Design a threaded anchor to be cast into the epoxy tank of an indoor switch. Three hold the steel front plate and two hold the bearing bridge at the rear of the shaft. At 600 switches a year that makes 3,000.

All take M8 screws, which enter 12 to 14 mm from the anchor's face. That face lies level with the resin. The worst load is at the bridge, where the shaft's end stop takes 75 N m. The two screws there are 88 mm apart, so one anchor is pulled with 75 / 0.088 = 850 N. It must not turn as its screw is tightened.

The resin is tightest at the bridge, where it ends 13 mm from the anchor's axis. At the front plate the shallowest boss is 34 mm deep. Liquid resin must not reach the thread during casting. Two of the five also have a copper earthing strip, 4 x 1 mm, soldered across one flat before casting. Its 4 mm of width lies 2 to 6 mm behind the anchor's face at the bridge, and 25 to 29 mm behind it at the front plate, where the strip's other end is soldered on the gas valve's socket.

A plain round anchor could turn in the resin, so this one is hexagon bar, 14 mm across flats and 29 mm long. Its corners leave about 5 mm of resin at the tightest place. The flats are 8 mm wide and give the strip that crosses them a lap 7 mm long. The strip's full width lies on the flat at both places, and the front plate sets the anchor's length. 26 mm would do for the thread, but then only 1 mm of the strip's 4 mm would have brass under it there, too little for the joint that earths the gas valve. At 29 mm the anchor ends level with the strip's far edge, and the shallowest boss still has 34 − 29 = 5 mm of resin behind it.

A groove 3 mm wide and 13 mm in diameter runs round the middle and holds it against pull. The hexagon stands out over the groove by 170 − 133 = 37 mm². If the bond gave no help at all, 850 N would press on the resin there with 23 MPa.

The thread is 18 mm deep, more than any of the screws needs. The hole is blind and leaves about 5 mm of floor, so resin cannot enter from behind.

The material is brass, which solders readily and cuts fast. At 3,000 a year each piece is tapped, grooved and parted off the bar.

CAD program (FreeCAD, mm):

```python
"""Insert M8."""

import FreeCAD as App
import Part
from FreeCAD import Vector
from math import cos, radians, sin, tan

PITCH = {4: 0.7, 6: 1, 8: 1.25, 10: 1.5}
TAP_DRILL = {4: 3.3, 6: 5, 8: 6.8, 10: 8.5}
DRILL_POINT = 118  # degrees
TAP_RUNOUT = 3  # pitches drilled beyond a blind thread
MOUTH = 0.3  # chamfer of a hole
INSERTS = {4: (8, 14, 8), 8: (14, 29, 18)}  # across flats, length, thread depth; the M8 reaches under the earthing strip's full width

DOWN = Vector(0, 0, -1)


def hexagon(flats, length):
    """A hexagon on z = 0, flats toward y."""
    corner = flats / 2 / cos(radians(30))
    points = [Vector(corner * cos(radians(a)), corner * sin(radians(a)), 0) for a in range(0, 360, 60)]
    face = Part.Face(Part.makePolygon(points + points[:1]))
    return face.extrude(Vector(0, 0, length))


def drill_tip(d):
    return d / 2 / tan(radians(DRILL_POINT / 2))


def drilled(d, depth):
    """A blind hole from z = 0 downward, with the drill's point below it."""
    hole = Part.makeCylinder(d / 2, depth, Vector(0, 0, 0), DOWN)
    point = Part.makeCone(d / 2, 0, drill_tip(d), Vector(0, 0, -depth), DOWN)
    return hole.fuse(point).removeSplitter()


def tapped(size, depth):
    """A blind tapped hole from z = 0 downward, with its chamfer and core hole."""
    mouth = Part.makeCone(size / 2 + MOUTH, size / 2, MOUTH, Vector(0, 0, 0), DOWN)
    thread = Part.makeCylinder(size / 2, depth - MOUTH, Vector(0, 0, -MOUTH), DOWN)
    core = drilled(TAP_DRILL[size], depth + TAP_RUNOUT * PITCH[size])
    return mouth.multiFuse([thread, core]).removeSplitter()


def hexagon_insert(size, solid):
    """A blind hexagon insert with a keying groove; its face is z = 0."""
    flats, length, depth = INSERTS[size]
    root = flats / 2 - 0.5
    part = hexagon(flats, length).translated(Vector(0, 0, -length))
    groove_base = Vector(0, 0, -length / 2 - 3)
    groove = Part.makeCylinder(flats, 3, groove_base).cut(Part.makeCylinder(root, 3, groove_base))
    part = part.cut(groove)
    if not solid:
        part = part.cut(tapped(size, depth))
    return part


solid = False

result = hexagon_insert(8, solid)
Part.show(result)
```
